Each of the two output poles of a 12 V lamp transformer needs a metal body that clamps a stripped wire of 1.5 to 4 mm² under an M4 × 12 screw and carries 12.5 A, which makes 40,000 a year. Take the crossing of the wire's axis and the screw's as the datum: the poles are 13 mm apart with insulation between them, ribs stop the body 12 mm behind, and there is 6.5 mm below it, which an insulating floor shares. A roof stops the backed-off screw with its tip 4 mm above the datum, where it must still hold by three turns. The transformer's 2 mm copper lead is soldered on at the back; the screw is tightened to 1.2 N m, and a fitted wire is pulled with 50 N.

Free-cutting brass conducts, solders and taps well, and an 8 × 12 mm drawn bar needs only sawing to 16 mm, drilling and tapping.

- The top is 7 mm above the datum. With the screw backed off, 3 mm of it stays in the brass; less its 0.5 mm tip, that is 3.5 turns.
- The wire's bore is 5 mm, countersunk to 6 mm to catch strands. It is blind, and runs 4.5 mm past the screw's axis, which is 2.5 mm past its flank, so that the wire's end lies well beyond the clamp.
- The screw hole stops in the bore. The 2.5 mm floor stays whole and backs the wire.
- At 1.2 N m the screw presses with about 1,500 N. The 1.5 mm sides, 8.5 mm long, carry 1,500 / 25.5 = 59 MPa.
- A 2.2 mm solder cup in the back takes the 2 mm lead. It sits 2.5 mm below the axis, clear of the bore's drill point.

The part in OpenSCAD (millimetres):

```openscad
// Terminal. The origin is where the screw's axis meets the wire's.

$fn = 96;

tunnel_w = 8;
tunnel_h = 12;
tunnel_l = 16;
tunnel_front = 4;
tunnel_under = 5;

// bore, countersink and solder cup
wire_bore = 5;
wire_depth = 8.5;
mouth_d = 6;
cup_d = 2.2;
cup_depth = 5.5;
cup_under = 2.5;

screw_d = 4;
drill_point = 118;
block_back = tunnel_l - tunnel_front;
eps = 0.01;

function slope(degrees) = tan(degrees);

// Blind hole up from z = 0; depth is to the shoulder of the drill's point.
module drilled_hole(d, depth) {
    tip = d / 2 * slope(90 - drill_point / 2);
    rotate_extrude()
        polygon([[0, -eps], [d / 2, -eps], [d / 2, depth], [0, depth + tip]]);
}

module tunnel() {
    difference() {
        translate([-tunnel_w / 2, -tunnel_front, -tunnel_under])
            cube([tunnel_w, tunnel_l, tunnel_h]);

        translate([0, -tunnel_front, 0])
            rotate([-90, 0, 0]) {
                drilled_hole(wire_bore, wire_depth);
                translate([0, 0, -eps])
                    cylinder(r1 = mouth_d / 2 + eps, r2 = 0, h = mouth_d / 2 + eps);
            }

        translate([0, block_back, -cup_under])
            rotate([90, 0, 0])
                drilled_hole(cup_d, cup_depth);

        cylinder(d = screw_d, h = tunnel_h);
    }
}

tunnel();
```
